Seals the joint between a motor's terminal block and the housing under it, to IP65. Datum: the centre of the joint, x along the motor.
- The block is 40 mm square, with a round recess in its foot 49 mm across and 0.8 mm deep. The block's corners stand metal to metal on the housing.
- The block is hollow. Its room is 34 mm square at the foot, less a boss of 4 mm radius round each screw, so the walls that press on the seal are 3 mm thick.
- Four M3 screws pass on a 30 mm square and end in blind threads.
- Inside the joint, these must stay clear: a lead grommet in a sunk hole of 18 mm diameter at x = -7, and an earth screw and lug of 8 mm diameter at x = 8, y = 8.5.
- The housing's flat top is about 39 mm wide across the motor.
- Housing up to about 100 °C; oil mist and coolant outside.
- 10,000 a year.

It is flat and lives among oil, so I cut it from NBR sheet on a steel-rule die. At 100 °C NBR is near its limit, so ageing is to be tested.

The recess sets the squeeze. Sheet 1 mm thick closes to 0.8 mm when the block's corners touch the housing, so the screws cannot crush it further. The outline is the 40 mm square cut by a 48.6 mm circle, which drops into the recess with 0.2 mm to spare at its round corners.

The window is an eight-sided opening, 33.6 mm across its flats along and across the motor. That clears the sunk hole, which reaches x = -16, and the earth lug. Its slanting sides leave about 3 mm of rubber inside each screw hole. The screws are therefore outside the sealed room, and water that runs down them stops at blind threads.

CAD program (build123d, mm):

```python
"""Block gasket."""

import math
from build123d import *

CLEAR = {3: 3.4, 4: 4.5, 5: 5.5}
BLOCK = 40
BLOCK_CORNER = 3
BLOCK_ROOM = 34
GASKET_T = 1
GASKET_FLAT = 13
GASKET_SEAT_D = 49
SOCKET_PITCH = 30
SOCKET_M = 3


def polar(radius, degrees):
    return radius * math.cos(math.radians(degrees)), radius * math.sin(math.radians(degrees))


def circle_of(radius, count, first=0):
    return [polar(radius, first + 360 * k / count) for k in range(count)]


def square_of(pitch, x=0, y=0):
    return [(x + a * pitch / 2, y + b * pitch / 2) for a, b in ((1, 1), (-1, 1), (-1, -1), (1, -1))]


SOCKET_HOLES = square_of(SOCKET_PITCH)


def outline(points, plane=Plane.XZ):
    """A closed sketch through the points; a third number rounds that corner."""
    with BuildSketch(plane) as sketch:
        Polygon(*[p[:2] for p in points], align=None)
        for x, y, *corner in points:
            if corner:
                fillet(sketch.vertices().sort_by_distance((x, y, 0))[0], corner[0])
    return sketch.sketch


GASKET_REACH = BLOCK_ROOM / 2 - 0.2
GASKET_WINDOW = [(GASKET_REACH * c - y * s, GASKET_REACH * s + y * c, 2)
                 for c, s in circle_of(1, 4) for y in (-GASKET_FLAT / 2, GASKET_FLAT / 2)]


def gasket_plan():
    with BuildSketch() as plan:
        Rectangle(BLOCK, BLOCK)
        Circle(GASKET_SEAT_D / 2 - 0.2, mode=Mode.INTERSECT)
        fillet(plan.vertices(), BLOCK_CORNER)
    return plan.sketch


with BuildPart() as gasket:
    with BuildSketch():
        add(gasket_plan())
        add(outline(GASKET_WINDOW, Plane.XY), mode=Mode.SUBTRACT)
        with Locations(*SOCKET_HOLES):
            Circle(CLEAR[SOCKET_M] / 2, mode=Mode.SUBTRACT)
    extrude(amount=GASKET_T)

result = gasket.part
```
